A drone's aluminium powder tank, under 12 bar, hangs from a bracket by a fitting welded into a 40 mm hole at the top of its crown, where the wall is 5 mm thick. With the crown as zero, the bracket's underside is at 55 mm and has four 6.6 mm holes on a 30 mm circle at 45 degrees; the full tank loads the fitting with 200 N downward or sideways, acting 146 mm below the crown. It must also connect the tank's gas to a gauge 36 mm across, a relief valve and a charging valve, each with an M10 x 1 taper stub 8 mm long. Yearly need: 500.

One solid piece can hang the tank and serve as its gas manifold, which saves three more welded ports. It is turned from 6061-T6, which welds to the tank.

A 39.6 mm spigot centres it in the hole, and a flange 58 mm across and 4 mm thick gives the weld its edge. Gas at 12 bar creeps past the spigot and under the flange as far as the weld, so it pushes the boss out with 3.2 kN, only 17 N for each millimetre of weld.

The body is 44 mm across and 55 mm tall, up to the bracket. Four M6 threads take the hanging load. Sideways, 200 N x 0.2 m pulls about 550 N on the worst screw.

A 12 mm bore rises from the tank and stops at 34 mm. Three M10 ports meet it at 26 mm, so the gauge clears the crown by 8 mm and the bracket by 11. The M6 holes end at 37 mm, above bore and ports, so no screw hole leaks.

The part in CadQuery (millimetres):

```python
"""Tank boss."""

import math
import cadquery as cq


def sin(degrees):
    return math.sin(math.radians(degrees))


def cos(degrees):
    return math.cos(math.radians(degrees))


def polar(r, degrees, z=0):
    return (r * cos(degrees), r * sin(degrees), z)


PITCH = {3: 0.5, 4: 0.7, 5: 0.8, 6: 1, 10: 1, 30: 1.5}
LEAD = 0.5  # lead-in chamfer
BRIDGE_T = 3
BRIDGE_Z = 612
TANK_H = 146
TANK_WALL = 5
TANK_Z = 408
TANK_HOLE = 40
BOSS_H, BOSS_R, PORT_Z = BRIDGE_Z - BRIDGE_T - TANK_Z - TANK_H, 22, 26

boss = (
    cq.Workplane("XZ")
    .moveTo(6, -TANK_WALL)
    .lineTo(TANK_HOLE / 2 - 0.7, -TANK_WALL)
    .lineTo(TANK_HOLE / 2 - 0.2, LEAD - TANK_WALL)
    .lineTo(TANK_HOLE / 2 - 0.2, 0)
    .lineTo(29, 0)
    .lineTo(29, 4)
    .lineTo(BOSS_R + 2, 4)
    .threePointArc((BOSS_R + 2 - 2 * cos(45), 6 - 2 * sin(45)), (BOSS_R, 6))
    .lineTo(BOSS_R, BOSS_H - LEAD)
    .lineTo(BOSS_R - LEAD, BOSS_H)
    .lineTo(0, BOSS_H)
    .lineTo(0, PORT_Z + 8)
    .lineTo(6, PORT_Z + 8)
    .close()
    .revolve(360, (0, 0, 0), (0, 1, 0))
)

boss = (
    boss.copyWorkplane(cq.Workplane("XY", origin=(0, 0, BOSS_H)))
    .polarArray(15, 45, 360, 4)
    .cboreHole(6 - PITCH[6], 6, 15, 18)
)

# M10 x 1 for DIN 158 taper stubs, with sealant
for a in (90, 0, 180):
    port = cq.Plane(origin=polar(BOSS_R, a, PORT_Z), xDir=(0, 0, 1), normal=polar(1, a))
    boss = (
        boss.copyWorkplane(cq.Workplane(port))
        .pushPoints([(0, 0)])
        .cboreHole(10 - PITCH[10], 10, 11, 19)
    )

result = boss
```
